- Runs through a row of ten electrode tabs and nine blocks, all graphite and of one polarity. It clamps them and gives the current a second path along the row.
- Row: 240.75 mm between its outer faces, with holes of 8.2 mm.
- At each end come a nut 6 mm high and a lock nut that takes 6 mm of the rod, both M8 x 1.25.
- Clamp load about 190 N cold, from 0.3 N m. A ceramic rod beside it can slacken when hot, and then up to 500 N may fall on this one.
- The row grows by 7.6 µm/m K from 20 to 480 °C. Its graphite bears 38 MPa in tension.
- 2 mbar, silane and ammonia plasma, hydrofluoric acid baths; no metal.
- 1,000 a year.

It has to conduct, and it must grow with the row to keep its clamp load, so the rod is of the same graphite as the row. It is turned to 8 mm, which leaves 0.2 mm of play in the holes.

Each end stands out 12 mm, 6 for the nut and 6 for the lock nut, so the length is 240.75 + 24 = 264.75 mm. The threads are 15 mm long, so they start 3 mm inside the row's end face and the nut can tighten fully. Between them the rod stays plain, with its full section for current, and the short threads can be cut close to the collet.

At the thread root, about 6.5 mm in diameter, 500 N gives 500 / 33 = 15 MPa, against 38 MPa for this grade. Chamfers of 0.8 mm start the nuts and protect the brittle ends.

The part in CadQuery (millimetres):

```python
"""Long conducting rod."""

import cadquery as cq

PLATES, PLATE_T, GAP = 19, 2.25, 11
PITCH = PLATE_T + GAP
STACK = PLATES * PITCH - GAP
ROW_D = 8
ROD_CHAMFER = 0.8
CONDUCTOR_OUT = 12

d, length = ROW_D, STACK + 2 * CONDUCTOR_OUT

result = (
    cq.Workplane("XY")
    .circle(d / 2)
    .extrude(length / 2, both=True)
    .edges("%CIRCLE")
    .chamfer(ROD_CHAMFER)
)
```
